This housing carries the driven wheel of a tow tractor and encloses its bevel gears in oil. Measure z along the wheel's axle from the tyre's middle, x upward and y forward. The tyre reaches z = 40 at radius 115; inside the rim, radius 80 is free. The axle's first bearing, 72 mm outside, has its back at z = 18, held by a cap from the wheel side with six M6 screws on an 86 circle; the second sits in a cover that closes the housing at z = 138 with a 160 mm spigot and eight M6 screws on a 175 circle. The crown gear is 151 across. An upright pinion shaft at z = 102 has a 52 mm bearing with its lower face at x = 86.75, on a 0.5 mm shim. The gear housing above meets this one at x = 125, with M10 screws at y = ±45, z = 68 and 120, and two 8 mm pins at z = 94: a round one at y = -45 and a diamond pin with a 10 mm collar at y = 45. The wheel brings 3 kN upward and 3,250 N of peak pull at the floor, 115 below the axle. We need 120 a year.

A closed, stiff shape with two crossing bearing axes suits cast iron, sand cast and then machined. The cavity opens toward the cover and the outside narrows toward the wheel, with 1.5° of draft outside and about 1° inside.

A nose, 105 mm at its face, reaches into the rim to bring the first bearing close to the tyre. Its 72 mm bore runs straight through, so shaft and bearing can leave on the wheel side. The main wall starts at z = 46, 6 mm from the tyre.

The side wall is 16 mm thick at the machined mouth, enough for the M6 threads on the 175 circle. The cavity is at least 154 mm across, for the 151 mm gear.

The neck is left solid and bored for the pinion's bearing. Peak pull tilts it with 3,250 × 0.24 = 780 N m, or 4.3 kN for each M10 screw on one side. Two pin holes locate the housing above.

CAD program (CadQuery, mm):

```python
"""Bevel case."""

import math
import cadquery as cq

BEARING_30205 = (25, 52, 16.25, 15, 13)
TIGHT = 0.02
BEARING_SHIM = 0.5
BORE_52, BORE_72 = (d + TIGHT for d in (52, 72))  # H7: the gearbox's outer rings stand still, and slide in by hand
DRIVE_D = 230
AXLE_Z = DRIVE_D / 2
SPUR_MODULE, SPUR_TEETH = 1.5, (17, 119)
LAY_Y = SPUR_MODULE * sum(SPUR_TEETH) / 2
NOSE_Y = 14
CASE_WALL_Y = (46, 56)
CASE_FACE_Y = 138
NOSE_D = 104
NOSE_SCREWS = 86
CASE_R = 96
CASE_MOUTH = 160
CASE_SCREWS = 175
PINION_BACK_Z = 203
LOW_CUP_Z = PINION_BACK_Z + BEARING_30205[3] - BEARING_30205[2]
SPUR_CASE_Z = 240
NECK_SCREWS = [(x, y) for x in (-45, 45) for y in (68, 120)]
NECK_DOWELS = [(-45, 94), (45, 94)]
DOWEL, DOWEL_SINK = (8, 20), 9  # the first hole of each pair takes a round dowel, the second a diamond pin; both are pressed this deep
DIAMOND_SHANK = (DOWEL[0] + TIGHT, 7)
DIAMOND_SEAT = (10.5, DOWEL_SINK - DIAMOND_SHANK[1])
CAST_DRAFT = 1.5
PITCH = {3: 0.5, 4: 0.7, 5: 0.8, 6: 1, 8: 1.25, 10: 1.5, 12: 1.75, 16: 2}


def polar(radius, angle, about=(0, 0)):
    return about[0] + radius * math.cos(math.radians(angle)), about[1] + radius * math.sin(math.radians(angle))


def ring(diameter, count, start=0):
    return [polar(diameter / 2, start + 360 * k / count) for k in range(count)]


def drill(part, face, d, points, depth):
    return part.cut(cq.Workplane(face).pushPoints(points).circle(d / 2).extrude(-depth))


def blind_tap(part, face, d, points, depth):
    """A thread with the tap drill's run-out behind it."""
    part = drill(part, face, d, points, depth)
    return drill(part, face, round(d - PITCH[d] + 0.01, 1), points, depth + 3 * PITCH[d])


def lead_in(part, size, *rims):
    """Chamfers the round edges at these (diameter, z), or (diameter, x, y, z) off the axis."""
    def is_rim(e):
        return any(
            abs(2 * e.radius() - d) < 0.001 and (e.Center() - cq.Vector(*[0, 0, *centre][-3:])).Length < 0.001
            for d, *centre in rims
        )

    return part.edges("%CIRCLE").filter(is_rim).chamfer(size)


NOSE_HOLES = ring(NOSE_SCREWS, 6, 30)
NECK_X = SPUR_CASE_Z - AXLE_Z
NOSE_STOCK = 5

COVER_FACE = cq.Plane((0, 0, CASE_FACE_Y), (1, 0, 0), (0, 0, 1))
NOSE_FACE = cq.Plane((0, 0, NOSE_Y), (1, 0, 0), (0, 0, -1))
NECK_FACE = cq.Plane((NECK_X, 0, 0), (0, 1, 0), (1, 0, 0))


def bevel_case_casting(stock=0):
    """As it leaves the sand; stock lies on the cover's face, 5 on the nose, and on the neck 5 at the cover's side, falling to 2.6 at the wheel's."""
    (wall, floor), nose = CASE_WALL_Y, NOSE_Y - NOSE_STOCK
    top = NECK_X + 5
    profile = (
        cq.Workplane(COVER_FACE)
        .moveTo(*polar(CASE_R, 70))
        .threePointArc((-CASE_R, 0), polar(CASE_R, -70))
        .lineTo(top, -67)
        .lineTo(top, 67)
        .close()
    )
    outline = profile.val().fillet2D(8, profile.vertices(">X").vals())
    depth = CASE_FACE_Y - wall
    inset = depth * math.tan(math.radians(CAST_DRAFT))
    back = outline.offset2D(-inset, "intersection")[0].translate(cq.Vector(0, 0, -depth))
    case = cq.Workplane(obj=cq.Solid.makeLoft([outline, back], True))
    case = case.union(
        cq.Workplane(obj=cq.Solid.makeCone(NOSE_D / 2, NOSE_D / 2 + 2, wall - nose, cq.Vector(0, 0, nose)))
    )
    case = case.edges().filter(lambda e: any(abs(e.Center().z - z) < 0.01 for z in (nose, wall))).fillet(4)
    if stock:
        case = case.union(cq.Workplane(obj=cq.Solid.extrudeLinear(outline, [], cq.Vector(0, 0, stock))))
    mouth = CASE_MOUTH / 2 - 1.5
    case = case.cut(
        cq.Workplane(obj=cq.Solid.makeCone(mouth - 1.5, mouth, CASE_FACE_Y + stock - floor, cq.Vector(0, 0, floor)))
    )
    return case.edges().filter(lambda e: abs(e.Center().z - floor) < 0.01).fillet(6)


# the neck and the nose are faced off
case = bevel_case_casting().intersect(
    cq.Workplane("XY", origin=(NECK_X - 300, 0, NOSE_Y)).box(300, 300, 200, centered=(False, True, False))
)
for d, y in ((CASE_MOUTH, CASE_FACE_Y - 14), (BORE_72, NOSE_Y)):
    case = drill(case, COVER_FACE, d, [(0, 0)], CASE_FACE_Y - y)
case = blind_tap(case, NOSE_FACE, 6, NOSE_HOLES, 15)
case = blind_tap(case, COVER_FACE, 6, ring(CASE_SCREWS, 8, 22.5), 14)
case = drill(case, NECK_FACE, BORE_52, [(0, LAY_Y)], SPUR_CASE_Z - LOW_CUP_Z + BEARING_SHIM)
case = drill(case, NECK_FACE, 46, [(0, LAY_Y)], NECK_X - 60)
case = blind_tap(case, NECK_FACE, 10, NECK_SCREWS, 22)
case = drill(case, NECK_FACE, 8, NECK_DOWELS, 10)
case = drill(case, NECK_FACE, DIAMOND_SEAT[0], [NECK_DOWELS[1]], DIAMOND_SEAT[1])
case = lead_in(case, 1, (CASE_MOUTH, CASE_FACE_Y), (BORE_72, CASE_WALL_Y[1]), (BORE_72, NOSE_Y), (BORE_52, NECK_X, 0, LAY_Y))

result = case
```
